In a coaxial model helicopter an acetal gear has to drive a thin hollow shaft. This hub joins the two and also holds a bearing for a second shaft inside. Heights start at the bearing's lower face.

- Bearing 3 x 6 x 2.5 mm, from 0 to 2.5. Its inner ring, 4 mm across, turns the other way and must not touch the hub.
- Hollow shaft, 4.98 mm, its end at 3.0, with two opposite flats from 3.5 to 7.5.
- A washer, 6.6 mm across, rests on the hub at 7.0 and takes 6.8 N of lift.
- The gear surrounds the hub from 0 to 3.4.
- From 4 mm up, the hub turns inside a recess that narrows to 12.2 mm.
- Peak torque 0.25 N m.
- 20,000 a year; removable from the shaft.

Plastic can't hold small set screws against 0.25 N m, so the hub is metal. Brass C360 turns, knurls and taps quickly.

The length is 7 mm, from bearing to washer. The outside is 9 mm, which leaves a 2 mm wall round the shaft: nearly six turns of thread for each of two opposite M1.6 set screws. They sit at 5.3 mm, above the gear, and press on the shaft's flats.

The lower end is bored 5.99 mm for a light press on the bearing, the upper end 5 mm for the shaft. Between them a 0.5 mm lip with a 4.2 mm hole stops both and clears the bearing's inner ring.

The gear is moulded on. A knurl carries its torque, and a groove 1 mm wide and 0.5 mm deep holds it axially; 1 mm of wall remains under the groove. Both bores have lead-ins.

The model, in build123d:

```python
"""Gear hub. Knurled for the upper gear. Two set screws on the hollow shaft's flats take the torque; it seats an MR63 bearing."""

from build123d import *

BASE = (Align.CENTER, Align.CENTER, Align.MIN)
lead_in = 0.3
m16 = 1.6
main_bearing = (5, 10, 4, 6.6)
small_bearing = (3, 6, 2.5, 4)
seat_grip = 0.01
low_bearing_z = 50
upper_gear_z = 42.5
gear_hub_d = 9
gear_hub_groove = (8, 1.2, 2.2)
hub_screw_z = 47.8
shim_t = 0.5
gear_hub_l = low_bearing_z - shim_t - upper_gear_z
hollow_from = 45.5
cap_bore = 4.2


def facing(at, way):
    """A place whose z axis points along way."""
    return Location(Plane(origin=at, z_dir=way))


def mouth(d, z, way=1):
    """The lead-in of a bore on the z axis, which runs from z upward (1) or downward (-1)."""
    return facing((0, 0, z), (0, 0, way)) * Solid.make_cone(d / 2 + lead_in, d / 2 - lead_in, 2 * lead_in)


edge = 0.3
gear_hub_outline = [(gear_hub_d / 2, 0), (gear_hub_d / 2, gear_hub_groove[1]), (gear_hub_groove[0] / 2, gear_hub_groove[1]), (gear_hub_groove[0] / 2, gear_hub_groove[2]),
                    (gear_hub_d / 2, gear_hub_groove[2]), (gear_hub_d / 2, gear_hub_l - edge), (gear_hub_d / 2 - edge, gear_hub_l)]


def section(outline, bore=None):
    """Half of a turned piece, for revolving about z."""
    inside = bore or [(0, outline[0][1]), (0, outline[-1][1])]
    return Face(Wire.make_polygon([(r, 0, z) for r, z in outline + inside[::-1]]))


with BuildPart() as hub:
    revolve(section(gear_hub_outline), Axis.Z)
    Hole(cap_bore / 2)
    Cylinder((small_bearing[1] - seat_grip) / 2, small_bearing[2], align=BASE, mode=Mode.SUBTRACT)
    with Locations((0, 0, hollow_from - upper_gear_z)):
        Cylinder(main_bearing[0] / 2, gear_hub_l, align=BASE, mode=Mode.SUBTRACT)
    add([mouth(small_bearing[1], 0), mouth(main_bearing[0], gear_hub_l, -1)], mode=Mode.SUBTRACT)
    with Locations(facing((0, 0, hub_screw_z - upper_gear_z), (0, 1, 0))):
        Hole(m16 / 2)

result = hub.part
```
